A sprung foot hangs on ground rods, 4 mm across, that slide up through a holder when the foot meets a vial. On one rod I need a collar that stops the foot's downward travel and tells a light barrier when the foot has risen.

Origin: the rod's axis at the holder's top face, where the collar rests; y points to the rear. The barrier's fork has a slot 3 mm wide about x = 0, its prongs reaching forward to y = 4.5 mm and the slot's floor at y = 9 mm. The light beam crosses at y = 6 mm, 2.5 mm up. It must be free once the foot has risen 2.5 mm. A fixed block has its side at x = -4.5 mm. Nothing may touch the fork.

The spring presses the foot down with 5 N. The collar must be adjustable along the rod, from the front. 400 a year.

The ring is 8 mm across, the most that leaves 0.5 mm to the block at its side and to the prongs behind. It is 5 mm high, and its flat underside is both the stop and the switching edge: the beam crosses 2.5 mm above it and opens when the foot has risen by that much.

A vane 1.2 mm thick runs back to y = 8 mm. It has 0.9 mm on each side in the slot and 1 mm to the slot's floor, and fillets of 2.2 mm join it to the ring without reaching the prongs.

The wall of such a ring is only 2 mm, too little for a good thread. So a nose, 5 mm wide, stands forward to 6 mm from the axis and gives an M2.5 set screw 4 mm of thread, reached from the front. Holding against 5 N is easy for it.

It is milled from 6061 bar with the bore reamed to 4.02 mm, a sliding fit that keeps the vane upright.

The part in build123d (millimetres):

```python
"""Flag collar."""

from functools import cache
from build123d import *

UP = (0, 0, 1)
DOWN = (0, 0, -1)
BACK = (0, 1, 0)
STANDING = (Align.CENTER, Align.CENTER, Align.MIN)
LEAD_IN = 0.3
SLIP = 0.02
ROD_D = 4
COLLAR_D = 8
COLLAR_T = 5
VANE_T, VANE_REACH, COLLAR_NOSE = 1.2, 8, (5, 6)  # the vane's thickness and its reach from the axis; the width and reach of the nose for the set screw


def facing(way, spots):
    return Locations(*[Plane(spot, z_dir=way).location for spot in spots])


def bore(d, depth, way, spots, mouth=0):
    with facing(way, spots):
        Cylinder(d / 2, depth, align=STANDING, mode=Mode.SUBTRACT)
        if mouth:
            Cone(d / 2 + mouth, d / 2, mouth, align=STANDING, mode=Mode.SUBTRACT)


@cache
def make_flag_collar():
    fin, nose, reach = VANE_T / 2, COLLAR_NOSE[0] / 2, COLLAR_NOSE[1]
    with BuildSketch() as plan:
        Circle(COLLAR_D / 2)
        Polygon((-nose, -reach), (nose, -reach), (COLLAR_D / 2, 0), (-COLLAR_D / 2, 0), align=None)
        make_hull()
        Polygon((-fin, 0), (fin, 0), (fin, VANE_REACH), (-fin, VANE_REACH), align=None)
        fillet(plan.vertices().group_by(Axis.Y)[-2], 2.2)
    with BuildPart() as collar:
        extrude(plan.sketch, COLLAR_T, dir=UP)
        bore(ROD_D + SLIP, COLLAR_T, DOWN, [(0, 0, COLLAR_T)], mouth=LEAD_IN)
        bore(2.5, reach, BACK, [(0, -reach, COLLAR_T / 2)])
    return collar.part


result = make_flag_collar()
```
